The magnets of a built-in spindle motor need a carrier that passes 161 Nm to the shaft at up to 5,000 rpm, yet comes off unharmed when bearings are changed. From a shaft shoulder at 0, the shaft measures 84.04 mm up to 45, then 83.04 from 48 to 221; the carrier goes on and off over the rear end. The magnets are 2.5 mm thick, curved to 106 inside and 111 outside, and fill a length of 200 starting at 10. A glass band is wound over them at 111, from 0 to 220. Magnetic flux must pass between poles beneath the magnets. Make 500 a year, for use in warm, dry air.

Torque and removal both hang on the bore. I turn the sleeve from S355 tube, which also carries the flux, and grind two lands 45 long, 84 and 83. The 0.04 interference grips the shaft. Heating by 100 K opens the bore by 84 × 11.5×10⁻⁶ × 100 = 0.097, so it slides on.

Between the lands the bore is relieved to 85. Two M6 ports in the rear end lead oil into a groove there. Because the front land is larger, the oil acts on a 131 mm² ring and pushes the sleeve rearward, with 6.6 kN at 50 MPa. Two more M6 holes take a puller that restrains it.

Outside, a 106 bed 200.2 long lies between two collars of 111. They locate the magnets endways and give the band a level surface. Under most of the bed, 10.5 mm of steel remains for the flux.

The model, in build123d:

```python
"""Rotor sleeve."""

from collections import namedtuple
from build123d import *

Pattern = namedtuple("Pattern", "d count start")
Turned = namedtuple("Turned", "outside inside grooves inner_grooves", defaults=((), ()))
PITCH = {4: 0.7, 5: 0.8, 6: 1, 8: 1.25, 10: 1.5, 12: 1.5, 20: 1.5}
CORE = {4: 3.3, 5: 4.2, 6: 5, 8: 6.8, 10: 8.5, 12: 10.5, 20: 18.5}
LOOSE = 0.1
LEAD_IN_L = 2
LEAD_IN_D = 0.6
CORE_L = 200
MAGNET_D = 111
SEAT_D = 84
REAR_SEAT_D = 83
SEAT_L = 45
SLEEVE_D = 106
SLEEVE_END = 10
OIL_ROOM_D = 85
OIL_GROOVE_D = 97
OIL_GROOVE_W = 4
OIL_PORTS, PULLER_HOLES, SLEEVE_TAP_DEPTH = Pattern(95, 2, 0), Pattern(95, 2, 90), 10  # M6
SLEEVE_L = CORE_L + 2 * SLEEVE_END


def corners(piece):
    """A turned piece's outside and inside as (diameter, z), with the chamfers cut."""
    outline = piece.outside + piece.inside[::-1]
    loop = [Vector(d / 2, z) for d, z, *_ in outline]
    sides = [], []
    for k, (_, _, *size) in enumerate(outline):
        ways = [(loop[n % len(loop)] - loop[k]).normalized() for n in (k - 1, k + 1)]
        ends = [loop[k] + way * size[0] for way in ways] if size else [loop[k]]
        sides[k >= len(piece.outside)].extend((round(2 * p.X, 3), round(p.Y, 3)) for p in ends)
    return sides[0], sides[1][::-1]


def section(piece):
    """Half the section of a turned piece, with its grooves."""
    outside, inside = corners(piece)
    with BuildSketch(Plane.XZ) as sketch:
        Polygon(*[(d / 2, z) for d, z in inside[:1] + outside + inside[:0:-1]], align=None)
        for grooves, way in ((piece.grooves, Align.MIN), (piece.inner_grooves, Align.MAX)):
            for d, z, width in grooves:
                with Locations((d / 2, z)):
                    Rectangle(10, width, align=(way, Align.MIN), mode=Mode.SUBTRACT)
    return sketch.sketch.faces()


def turned(piece):
    with BuildPart() as part:
        revolve(section(piece), Axis.Z)
    return part.part


def cylinder(d, length, edge=0.5):
    return [(d, 0, edge), (d, length, edge)]


def around(pattern):
    return PolarLocations(pattern.d / 2, pattern.count, pattern.start)


def drilled(d, depth):
    """Blind hole that ends in the drill's point."""
    add(turned(Turned([(0, -depth - 0.3 * d), (d, -depth), (d, 1)], [(0, 0), (0, 1)])), mode=Mode.SUBTRACT)


def tapped(size, depth):
    """Blind thread; the core hole goes three pitches further."""
    Hole(size / 2, depth)
    Hole(CORE[size] / 2, depth + 3 * PITCH[size])


OIL_GROOVE_Z = SLEEVE_L - SEAT_L - LEAD_IN_L
SLEEVE = Turned(
    outside=cylinder(MAGNET_D, SLEEVE_L),
    inside=[(SEAT_D, 0, 0.5), (SEAT_D, SEAT_L),
            (REAR_SEAT_D + LEAD_IN_D, OIL_GROOVE_Z), (REAR_SEAT_D, SLEEVE_L - SEAT_L), (REAR_SEAT_D, SLEEVE_L, 0.5)],
    grooves=[(SLEEVE_D, SLEEVE_END - LOOSE, CORE_L + 2 * LOOSE)],  # the magnets' bed, between two collars
    inner_grooves=[(OIL_ROOM_D, SEAT_L, OIL_GROOVE_Z - SEAT_L), (OIL_GROOVE_D, OIL_GROOVE_Z - OIL_GROOVE_W, OIL_GROOVE_W)])

with BuildPart() as sleeve:
    revolve(section(SLEEVE), Axis.Z)
    with Locations((0, 0, SLEEVE_L)):
        with around(OIL_PORTS):
            Hole(6 / 2, SLEEVE_TAP_DEPTH)
            drilled(CORE[6], SLEEVE_L - OIL_GROOVE_Z + 0.5)
        with around(PULLER_HOLES):
            tapped(6, SLEEVE_TAP_DEPTH)

result = sleeve.part
```
